A steel box under the poles of an outdoor circuit breaker holds the moving linkage. Its long sides have doors. Its left end needs a permanent closure, since nothing is serviced from there.

- The end opening is 620 mm wide and 401 mm high.
- Flat frame faces surround it in one plane: 70 mm wide at each side, 63 mm above and 63 mm below.
- The doors round the corner stand 22 mm out from the frame. Their edges run 16 mm above and 35 mm below the opening, and the closure should line up with them.
- It must keep out splashing water and any wire of 1 mm (IP44), at −25 to +40 °C with rain and condensation.
- It carries only its own weight and the wind.
- Quantity: 200 a year.

Since this end is never opened, the closure can be welded on and needs no hinges, locks or seal. I make it as a shallow pan of 1.5 mm DC01 sheet, which folds well. It is laser cut, bent on four sides and painted with the frame.

The pan is 730 × 452 mm. It overlaps the frame by 55 mm at each side, 35 mm below and 16 mm above, so its top and bottom edges run on from those of the doors.

The flanges make it 22 mm deep, which brings its face level with the doors. They also stiffen the thin sheet along all four edges. They reach right back to the frame, so the rim can be stitch welded to the legs. The bends have an inside radius of 2.5 mm, and the flanges nearly meet at the corners, where the small gap is welded shut.

The lower flange forms a trough 33.5 mm deep below the opening. Without a drain, condensation gathers there and rusts the rim, so this flange has two 8 mm holes, 100 mm from its ends and 9 mm from the frame. After painting, each takes a snap-in drain plug for 1.5 mm sheet, whose slits are narrower than 1 mm and keep the wire out. Only one long flange has these holes, and the pan must be welded on with them at the bottom.

Protection to IP44 depends on the plugs and on how closely the rim lies on the frame, and is to be tested.

CAD program (build123d, mm):

```python
"""End cover."""

from math import cos, dist, radians, sin
from build123d import *

def polar(radius, angle, centre=(0, 0)):
    return centre[0] + radius * cos(radians(angle)), centre[1] + radius * sin(radians(angle))


DOOR_T = 1.5
DOOR_BEND = 2.5
DOOR_FACE = 22
PAN_LAP = DOOR_BEND - 0.3  # the flanges close the corners to a gap that is welded
BOX_DOOR = (960, 452)
END_DOOR = (730, 770)
DRAIN_D = 8  # takes a snap-in drain plug for 1.5 sheet
DRAIN_AT = (100, 9)  # from the ends of the lower flange, and from the frame


def outline(points, plane=Plane.XY):
    """A closed sketch through (u, v), or (u, v, radius) where the corner is rounded."""
    with BuildSketch(plane) as sketch:
        Polygon(*[point[:2] for point in points], align=None)
        for radius in sorted({point[2] for point in points if len(point) == 3}):
            rounded = [point[:2] for point in points if point[2:] == (radius,)]
            fillet([v for v in sketch.vertices() if any(dist((v.X, v.Y), point) < 0.001 for point in rounded)], radius)
    return sketch.sketch


def prism(points, start, end, plane=Plane.XY, mode=Mode.ADD):
    extrude(outline(points, plane.offset(start)), end - start, dir=plane.z_dir, mode=mode)


def block(u0, u1, v0, v1, start, end, radius=0, plane=Plane.XY, mode=Mode.ADD):
    corner = (radius,) if radius else ()
    prism([(u, v, *corner) for u, v in ((u0, v0), (u1, v0), (u1, v1), (u0, v1))], start, end, plane, mode)


def slab(size, start, end, radius=0, at=(0, 0), plane=Plane.XY, mode=Mode.ADD):
    block(at[0] - size[0] / 2, at[0] + size[0] / 2, at[1] - size[1] / 2, at[1] + size[1] / 2, start, end, radius, plane, mode)


def bore(diameter, start, end, at, plane=Plane.XY):
    with BuildSketch(plane.offset(start)) as sketch, Locations(*at):
        Circle(diameter / 2)
    extrude(sketch.sketch, end - start, dir=plane.z_dir, mode=Mode.SUBTRACT)


def radial(angle):
    """The upright plane through the axis at that angle."""
    return Plane((0, 0, 0), (*polar(1, angle), 0), (*polar(1, angle - 90), 0))


def edge_planes(half_x, half_y):
    """For each edge of a flat: a plane whose u points outward and v up, and half the edge's length."""
    for angle, reach, half in ((0, half_x, half_y), (90, half_y, half_x), (180, half_x, half_y), (270, half_y, half_x)):
        yield Plane((*polar(reach, angle), 0), radial(angle).x_dir, radial(angle).z_dir), half


def bend_down(plane, half, thick, radius, angle):
    """The bend that turns the edge of a flat down; the flat's underside is v = 0."""
    with BuildSketch(plane) as sketch:
        with BuildLine():
            inside = CenterArc((0, -radius), radius, 90 - angle, angle)
            outside = CenterArc((0, -radius), radius + thick, 90 - angle, angle)
            Line(inside @ 0, outside @ 0)
            Line(inside @ 1, outside @ 1)
        make_face()
    extrude(sketch.sketch, half, both=True)


def pan(size, depth):
    """A folded pan with its face at DOOR_FACE and its flanges toward the frame."""
    under, corner = DOOR_FACE - DOOR_T, DOOR_BEND + DOOR_T
    slab((size[0] - 2 * corner, size[1] - 2 * corner), under, DOOR_FACE)
    for plane, half in edge_planes(size[0] / 2 - corner, size[1] / 2 - corner):
        edge = Plane(plane.origin + Vector(0, 0, under), plane.x_dir, plane.z_dir)
        bend_down(edge, half, DOOR_T, DOOR_BEND, 90)
        block(DOOR_BEND, corner, DOOR_T - depth, -DOOR_BEND, -half - PAN_LAP, half + PAN_LAP, plane=edge)


with BuildPart() as piece:
    pan((END_DOOR[0], BOX_DOOR[1]), DOOR_FACE)
    drain_x = END_DOOR[0] / 2 - DRAIN_AT[0]
    bore(DRAIN_D, -BOX_DOOR[1] / 2, 0, [(u, DRAIN_AT[1]) for u in (-drain_x, drain_x)], Plane.XZ)  # in the lower flange: Y points down on the frame

result = piece.part
```
